The striker of our fuse needs a housing for its pin and spring. Depths count from the inner face of the end cap, which holds the housing down.

At 0.8 deep lies a copper floor, 0.4 thick. Three webs in it end on a 7.3 mm circle; they must centre and carry the housing. Live strips pass 4.5 from the axis.

The pin's collar, 5.4 across and 4 long, slides between depth 0 and 11.5. Behind it a spring, 5.1 across, is squeezed to 10 mm and pushes 8.7 N against the housing's closed end. The pin's 1.5 mm tail stands on that end too, at 21.5. A wire with a 0.45 head is threaded through there on the axis.

A rubber sleeve with a 0.5 wall is stretched over the housing and must pass the 7.3 circle with it. Nothing metal may go deeper than 23. When the fuse blows, current passes briefly from cap to pin. 100,000 a year.

A deep tube with a flange thicker than its wall doesn't suit drawing, so I turn it from free-cutting brass C360, then drill it, cut the bottom flat with an end mill and ream it. A drill's point, about 1.6 long, would break through the 0.5 floor. Silver plating helps the contact with the cap.

The flange is 8 across and 0.8 thick. It fills the space under the cap and laps each web by 0.35, clear of the strips. Below it a 7.2 hub centres the housing with 0.1 play. A cone 1.5 long leads the hub in and runs down to the barrel.

The barrel is 6.2 outside, so with 0.5 of rubber on each side it is 7.2 and still passes the 7.3 circle. The bore is 5.5, which gives the collar 0.1 play: close enough to keep the pin straight when it is pushed off centre. That leaves a 0.35 wall.

The floor is 0.5 thick, so the housing ends at 22. Its 0.8 hole passes the wire's head but still carries the 1.5 tail.

The part in build123d (millimetres):

```python
"""Guide."""

from build123d import *

CAP_T = 0.5
DISH_H = 0.3
DISC_T = 0.5
INNER_AT = CAP_T + DISC_T
DISH_AT = INNER_AT + DISH_H
STROKE = 7.5  # IEC 60269-2 striker: 7 to 10 out when fired
COLLAR_D, COLLAR_L, COLLAR_PLAY = 5.4, 4, 0.1  # guides the pin under a load on its rim
COLLAR_AT = CAP_T + STROKE
SPRING_AT = COLLAR_AT + COLLAR_L
SPRING_L = 10
PIN_L = SPRING_AT + SPRING_L  # tail and spring both stand on the guide's floor
GUIDE_D, FLOOR_T, FLOOR_HOLE_D = 6.2, 0.5, 0.8
GUIDE_BORE = COLLAR_D + COLLAR_PLAY
GUIDE_END = PIN_L + FLOOR_T
GUIDE_L = GUIDE_END - CAP_T
FLANGE_D, FLANGE_T = 8, DISH_AT - CAP_T  # clamped between the copper floor and the end cap
CENTRE_D, HUB_PLAY = 7.3, 0.1  # the webs' circle passes the rubber sleeve and centres the hub
HUB_D, HUB_L, HUB_LEAD = CENTRE_D - HUB_PLAY, 0.8, 1.5

hub = FLANGE_T + HUB_L
with BuildPart() as guide:
    with BuildSketch(Plane.XZ):
        Polygon((GUIDE_BORE / 2, 0), (FLANGE_D / 2, 0), (FLANGE_D / 2, FLANGE_T), (HUB_D / 2, FLANGE_T), (HUB_D / 2, hub),
                (GUIDE_D / 2, hub + HUB_LEAD), (GUIDE_D / 2, GUIDE_L), (0, GUIDE_L),
                (0, GUIDE_L - FLOOR_T), (GUIDE_BORE / 2, GUIDE_L - FLOOR_T), align=None)
    revolve(axis=Axis.Z)
    Hole(FLOOR_HOLE_D / 2)

result = guide.part
```
